Two flat steel halves of a pair of fishing pliers turn on this screw, which stays fixed in one of them. Measured from the fixed half's inner face, that half is 2.9 mm thick with an M5 × 0.8 thread and a 2.5 mm thin nut behind it; the moving half lies from 0.05 to 2.95 mm above the face, has a 6 mm bore, and is pressed down by a disc spring, 8.8 mm outside and 6.4 inside, that works at 0.2 mm high and is solid at 0.15. A hard squeeze on the cutter pushes the moving half sideways with up to 3,060 N. Nothing may stand more than 6.4 mm from the face on either side, a screwdriver with a 1 mm blade must fit, the joint gets salt water, and 60,000 are needed a year.

The disc spring's room decides the main size. The shoulder seats on the fixed half and is 0.05 + 2.9 + 0.2 = 3.15 mm long. Only 0.05 mm is left before the spring goes solid, so the shoulder is ground to ±0.01 mm.

Stainless 420 is cold headed, slotted, turned at the neck below the shoulder, thread rolled and then hardened to 48 HRC. The shoulder is 5.9 mm across and runs through the whole bore, so 3,060 N bears on it with 179 MPa.

Below it a 4 mm neck, 0.8 mm long, lets the shoulder seat clear of the thread's run-out. It is the weakest section: 244 MPa in shear, and about 1,120 MPa in bending at its lower end (3,060 N × 2.3 mm) if the seat takes none of the moment. Fillets of 0.25 mm ease the corners under the shoulder and under the head. The one under the shoulder is 4.5 mm across at the seat, wider than the M5 thread's 4.13 mm bore, and on a plain tapped hole it would hold the shoulder up to 0.08 mm off its seat. So the fixed half's designer is asked for a 90° countersink, 5 mm across, at the thread's mouth on the inner face. It is 0.43 mm deep, so it ends beside the neck and costs no engaged thread, and it leaves the shoulder a seat 0.45 mm wide all round.

The 9 mm head covers the disc spring and stands 2.5 mm high, 5.65 above the face. The thread ends 6.05 mm below the face, just past the nut.

The part in OpenSCAD (millimetres):

```openscad
// Pivot screw, head up. z = 0 is the underside of the head, 3.15 mm above the fixed half's inner face.

$fn = 96;

STRIP = 3;  // strip
GRIND = 0.1;  // what is ground off its inner face
PLATE = STRIP - GRIND;
FACE_GAP = 0.05;  // what coats and set leave between the inner faces at the pivot
BORE = 6;  // reamed
THREAD = 5;  // ISO metric M5
THREAD_PITCH = 0.8;
HEAD_D = 9;
HEAD_CHAMFER = 0.3;
DRIVE_W = 1.2;
HEAD_H = 2.5;
DRIVE_DEPTH = 1.2;
SCREW_L = 9.2;
DISC_H = 0.2;
SHOULDER_D = BORE - 0.1;
SHOULDER_L = FACE_GAP + PLATE + DISC_H;
NECK_D = 4;
NECK_L = THREAD_PITCH;  // the thread's relief
NECK_R = 0.25;  // the screw's fillets
eps = 0.01;

neck_z = -SHOULDER_L - NECK_L;

// fillet from a cylinder of radius r up to the face at z
function fillet(r, z) = [
    for (a = [180 : -360 / $fn : 90])
        [r + NECK_R * (1 + cos(a)), z + NECK_R * (sin(a) - 1)]
];

// thread, neck, shoulder and head
module body() {
    rotate_extrude()
        polygon(concat(
            [
                [0, -SCREW_L],
                [THREAD / 2, -SCREW_L],
                [THREAD / 2, neck_z],
                [NECK_D / 2, neck_z]
            ],
            fillet(NECK_D / 2, -SHOULDER_L),
            [[SHOULDER_D / 2, -SHOULDER_L]],
            fillet(SHOULDER_D / 2, 0),
            [
                [HEAD_D / 2, 0],
                [HEAD_D / 2, HEAD_H - HEAD_CHAMFER],
                [HEAD_D / 2 - HEAD_CHAMFER, HEAD_H],
                [0, HEAD_H]
            ]
        ));
}

module drive_slot() {
    translate([-HEAD_D, -DRIVE_W / 2, HEAD_H - DRIVE_DEPTH])
        cube([2 * HEAD_D, DRIVE_W, DRIVE_DEPTH + eps]);
}

difference() {
    body();
    drive_slot();
}
```
